- Keeps the bottom plate of a film carriage square to its upright wall, so that the rollers between bottom and top stay parallel.
- Datum: the inner corner of wall and plate, in the arm's plane.
- Wall: 4 mm steel. Bottom plate: 8 mm steel. A weld seam runs along their corner.
- Behind the wall, the arm's wrist plate, 8 mm steel, is bolted on from 210 to 400 mm up.
- Free room: 90 mm out from the wall, where a roller begins, and 300 mm up, where a motor hangs.
- Load: a 20 kg film roll on the plate, 94 mm out from the wall and 269 mm to the side of the arm's plane.
- One per machine, 200 a year; painted with the frame.

The roll bends the corner with 200 N x 0.094 m = 19 N m. That is little for the weld, but the 4 mm wall would give, and the rollers would lean. The moment stays the same up the wall until the wrist plate takes it, 210 mm up. A tall rib stiffens the wall over that whole height, and ends 50 mm above the wrist plate's lower edge. The roll's place off to the side also twists the corner; the long weld between wall and plate bears that, not the rib.

So the rib is much taller than it is deep, 260 x 48 mm. It ends 40 mm below the motor's space and 42 short of the roller's. Its long edge slopes from 10 mm at the top to the full depth near the plate. The moment doesn't shrink with it, but where the wrist plate begins the rib is still 17.6 mm deep: even without the wall's help it would bear the 19 N m there at about 90 MPa, and S235 yields at 235.

I cut it by laser from 4 mm S235, as thick as the wall it is welded to. The inner corner is cut off by 6 mm, so that the rib passes over the frame's own seam. Both tips end 10 mm wide, as a sharp point would burn away in welding.

The model, in FreeCAD:

```python
"""Carriage gusset."""

import FreeCAD as App
import Part
from FreeCAD import Vector

WALL_T = 4
CARRIAGE_GUSSET_L, CARRIAGE_GUSSET_H = 48, 260  # it holds the bottom plate square to the wall, behind the rollers and in line with the arm

corners = [(6, 0), (CARRIAGE_GUSSET_L, 0), (CARRIAGE_GUSSET_L, 10), (10, CARRIAGE_GUSSET_H), (0, CARRIAGE_GUSSET_H), (0, 6)]
points = [Vector(x, -WALL_T / 2, z) for x, z in corners]
outline = Part.Face(Part.makePolygon(points + points[:1]))
gusset = outline.extrude(Vector(0, WALL_T, 0))

result = gusset
Part.show(result)
```
